A small humanoid's arm has to stand off from its shoulder servo. Design the spacer that carries it.

Take the horn's face as datum, with z outward along the shoulder axis. The horn is 22 mm across, with eight M2 threads, 3 mm deep, on a 16 mm circle, and a 7 mm boss that stands 2 mm proud. The arm's web lies at z 17 and is 3.5 mm thick. It has a 10.2 mm centre hole and four 2.7 mm holes on a 16 mm circle, at 45° to the vertical.

The servo turns the arm with up to 2.3 N m. In a side fall, 100 N pushes the elbow sideways, 93 mm below the axis. The arm must come off without disturbing the horn joint, and must run true when refitted. We make eight a year.

Both joints share one 16 mm circle, so they use alternate places on it: four M2 screws into the horn, and between them four M2.5 threads for the arm. The arm can then come off and leave the horn joint tight; its web covers the M2 screws until it does.

The body is a 24 mm round, 17 mm long, turned from 6061 bar, with both rings of holes drilled on the mill. The M2 screws sit at the bottom of 4.2 mm wells with 3 mm of metal under their heads, so a short M2 x 6 fills the horn's 3 mm thread.

The fall decides the fastening: 100 N x 93 mm = 9.3 N m. Tipping about the horn's edge, the farthest M2 screw takes 9300 x 19/612 = 289 N, about 140 MPa.

A 7.1 mm bore fits the horn's boss, and a 10.15 mm spigot, 1.8 mm long, centres the arm. Both have small lead-ins.

The spigot has to fit more closely than the M2.5 screws, which have 0.1 mm a side in their holes. A 9.9 mm spigot would have 0.15 mm a side in the arm's 10.2 mm hole and leave the centring to the screws, so a refitted arm could sit up to 0.2 mm from where it was. At 10.15 mm it has 0.025 mm a side, which cuts that to 0.05 mm.

The model, in build123d:

```python
"""Shoulder hub."""

import math
from collections import namedtuple
from functools import cache
from build123d import *

FOREARM_X = 125
Servo = namedtuple("Servo", "width length nose cap lug core row stations tail_row tail_station horn circle screw boss")
SMALL = Servo(width=35.6, length=50.6, nose=12, cap=17.75, lug=14.5, core=12.2, row=15, stations=(4, -13, -30), tail_row=8.5, tail_station=-35.8, horn=22, circle=16, screw=2, boss=7)
HORN_T = 3
HORN_GAP = 0.5
FACE_S = SMALL.cap + HORN_GAP + HORN_T
M25 = 2.5
CLEAR_2 = 2.2
LEAD_IN = 0.4
FRAME_X = 62
ELBOW_X = FOREARM_X - FACE_S
ARM_X, ARM_WEB = ELBOW_X - SMALL.lug, 3.5  # outer face and thickness of the upper arm's web
SHOULDER_FACE = FRAME_X - SMALL.lug + FACE_S
SHOULDER_HUB_D, SHOULDER_HUB_L, SHOULDER_HUB_FLOOR = 24, ARM_X - ARM_WEB - SHOULDER_FACE, 3
SHOULDER_BORE, SHOULDER_SPIGOT, SHOULDER_SPIGOT_L, SHOULDER_WELL, SHOULDER_THREAD = SMALL.boss + 0.1, 10.15, 1.8, 4.2, 7.5  # the spigot fits the arm's 10.2 mm hole more closely than the screws fit theirs
CUT = Mode.SUBTRACT
DOWN = (Align.CENTER, Align.CENTER, Align.MAX)


def ring(s, picks=range(8)):
    """The screws of a horn."""
    return [(s.circle / 2 * math.cos(k * math.pi / 4), s.circle / 2 * math.sin(k * math.pi / 4)) for k in picks]


def rounded(points, r):
    with BuildSketch() as shape:
        area = sum(a[0] * b[1] - a[1] * b[0] for a, b in zip(points, points[1:] + points[:1]))
        Polygon(*(points if area > 0 else points[::-1]), align=None)
        if r:
            fillet(shape.vertices(), r)
    return shape.sketch


def drill(plane, points, d, depth, mode=CUT):
    """Round holes (or bosses) that go from the plane into what lies behind it."""
    with Locations(*[plane.location * Pos(x, y) for x, y in points]):
        Cylinder(d / 2, depth, align=DOWN, mode=mode)


def turned(profile):
    """A solid of revolution about z, from (radius, z) corners."""
    with BuildPart() as part:
        with BuildSketch(Plane.XZ):
            add(rounded(profile, 0))
        revolve(axis=Axis.Z)
    return part.part


STRAIGHT, DIAGONAL = (0, 2, 4, 6), (1, 3, 5, 7)


@cache
def make_shoulder_hub():
    """Four screws hold it on the horn, and four hold the upper arm on it; a spigot centres the arm."""
    r, bore, spigot, end, tip = SHOULDER_HUB_D / 2, SHOULDER_BORE / 2, SHOULDER_SPIGOT / 2, SHOULDER_HUB_L, SHOULDER_HUB_L + SHOULDER_SPIGOT_L
    with BuildPart() as part:
        add(turned([(bore + LEAD_IN, 0), (r, 0), (r, end), (spigot, end), (spigot, tip - LEAD_IN), (spigot - LEAD_IN, tip), (bore, tip), (bore, LEAD_IN)]))
        drill(Plane.XY.offset(end), ring(SMALL, STRAIGHT), CLEAR_2, end)
        drill(Plane.XY.offset(end), ring(SMALL, STRAIGHT), SHOULDER_WELL, end - SHOULDER_HUB_FLOOR)
        drill(Plane.XY.offset(end), ring(SMALL, DIAGONAL), M25, SHOULDER_THREAD)
    return part.part


result = make_shoulder_hub()
```
